Steering surface of a 14 g flapping toy bird, turned by a very weak magnetic drive. Datum: hinge axis at the level of the tailplane; r runs aft, h up.

- Surface: at least 6.5 cm².
- It sits in a yoke that turns with it. The yoke's upright bar ends at r 3.6 and reaches h 7.2 up and down. A fork with a 1.3 mm slot runs on to r 7.9, 5 mm high.
- The hinge pins' heads reach h 7.8 up and down.
- Ahead stands a fixed fin, its edge at r -0.5, from h -19 to 18.
- It swings 25 degrees each way through a notch in the tailplane, whose half width is 13 mm at r 19.
- The drive gives 0.1 mN m, so the mass must be least.
- It hits grass now and then.
- 100,000 a year.

The drive can spare almost nothing for moving mass, so the rudder is die-cut from 1.2 mm foam sheet. That thickness slides into the yoke's 1.3 mm slot with room for glue.

A notch in the front edge, 8.3 mm up and down from the middle and back to r 3.65, clears the yoke's bar and the pins' heads. The sheet then sits right behind the bar, and the fork holds it over its full length.

The front edge starts at r 0.5, which leaves 1 mm to the fin when straight. The outline reaches about 30 mm aft and is some 37 mm tall, larger above the tailplane than below. That gives about 7.7 cm².

Turned by 25 degrees, it stands about 9.5 mm from the middle where the notch's half width is 13 mm, so it swings free. The outer corners are rounded, with 7 mm at the top, as sharp foam corners break off in the grass.

The model, in build123d:

```python
"""Rudder, lying on its side: x is r, y is h, and z = 0 is the middle of the sheet."""

from build123d import *

PLAY = 0.1  # end float
GLUE = 0.1  # play of glued seats
LINK_T = 1.2
PIN_HEAD_T = 0.4
SHEET = 1.2
HINGE_GAP = 0.5
RUDDER = [(HINGE_GAP, 17, 1), (33, 25, 7), (27.5, 4.5, 40), (13, -15, 5), (HINGE_GAP, -14, 1)]  # from the hinge
PIVOT_BOSS_H = 6
YOKE_T = 1
YOKE_BAR = 2.4
YOKE_BAR_T = 1.2
SHORT_JOURNAL = LINK_T + 2 * PLAY
YOKE_FLOAT = (SHORT_JOURNAL - YOKE_T) / 2
YOKE_H = PIVOT_BOSS_H + YOKE_FLOAT + YOKE_T
NOTCH_H = YOKE_H + YOKE_FLOAT + PIN_HEAD_T + 0.5


def rounded(corners):
    """A face from corners (x, y, radius)."""
    with BuildSketch() as outline:
        with BuildLine():
            Polyline([c[:2] for c in corners], close=True)
        make_face()
        for x, y, r in corners:
            if r:
                fillet(outline.vertices().sort_by_distance((x, y, 0))[0], r)
    return outline.sketch


def rudder_corners():
    bar = YOKE_BAR + YOKE_BAR_T + GLUE / 2
    return [*RUDDER, (HINGE_GAP, -NOTCH_H, 0), (bar, -NOTCH_H, 0.5), (bar, NOTCH_H, 0.5), (HINGE_GAP, NOTCH_H, 0)]


corners = rudder_corners()

outline = rounded(corners)
with BuildPart() as plate:
    extrude(outline, amount=SHEET / 2, both=True)

result = plate.part
```
